Please design the piece that brings 250 A through the steel end plate of a vacuum switch to its fixed contact. The datum is the plate's outer face.

- Plate: 2.5 mm thick there, with a 17 mm hole, chamfered 0.3 mm outside. The joint must be vacuum-tight.
- Contact: a disc with a recess 8 mm across and 1 mm deep. Its back lies 8.5 mm inside the datum.
- Busbar: 5 mm thick with an 11 mm hole. It must press on this piece and stay clear of the plate, at most 2 mm outside the datum.
- Steel stud: a 9.8 mm shank that needs 8 mm of depth from the busbar face. Its nut pulls with 5,000 N.

The contacts press with 95 N. Keep the current below 2.5 A/mm². All joints are brazed in one vacuum furnace run. Yearly number: 60,000.

Current and vacuum meet in this piece, so it is oxygen-free copper, which does not gas or turn brittle in the furnace.

A flange 22 mm across and 1.5 mm high lifts the busbar off the plate. With an 11 mm hole in the bar, about 265 mm² of copper touches it, or 0.9 A/mm². The underside of the flange is the vacuum seal, a braze land 2.2 mm wide outside the hole's chamfer.

The post is 16.8 mm, 0.1 mm clear all round in the plate. The stud's socket, 10 mm across, leaves 143 mm² of copper round it, or 1.7 A/mm². The socket is 8 mm deep and stays blind: 2 mm of solid copper closes it, so the stud's braze need not be tight.

A spigot 7.8 mm across and 0.8 mm long centres the contact and leaves room for filler in the recess. All diameters step down from the flange, so the piece can be cold-headed and then turned on its braze faces.

CAD program (FreeCAD, mm):

```python
"""Fixed terminal."""

import FreeCAD as App
import Part
from FreeCAD import Vector

BRAZE_PLAY = 0.2  # on the diameter of a brazed socket
EDGE = 0.3
STUD_D = 10
SOCKET_L = 8  # the blind hole that the stud is brazed in
SEAT_D, SEAT_H = 22, 1.5  # the copper flange that passes the current to the busbar
POST_D, POST_L = 17, 8.5
SPIGOT_D, SPIGOT_L = 8, 1  # centres a contact
DOWN = Vector(0, 0, -1)

seat = Part.makeCylinder(SEAT_D / 2, SEAT_H)
post = Part.makeCylinder((POST_D - BRAZE_PLAY) / 2, POST_L, Vector(0, 0, 0), DOWN)
spigot = Part.makeCylinder((SPIGOT_D - BRAZE_PLAY) / 2, POST_L + SPIGOT_L - BRAZE_PLAY, Vector(0, 0, 0), DOWN)
socket = Part.makeCylinder(STUD_D / 2, SOCKET_L, Vector(0, 0, SEAT_H), DOWN)

terminal = seat.multiFuse([post, spigot]).cut(socket).removeSplitter()

# the rims of the seat and of the socket
rims = [e for e in terminal.Edges if isinstance(e.Curve, Part.Circle) and abs(e.CenterOfMass.z - SEAT_H) < 0.01]
terminal = terminal.makeChamfer(EDGE, rims)

result = terminal
Part.show(result)
```
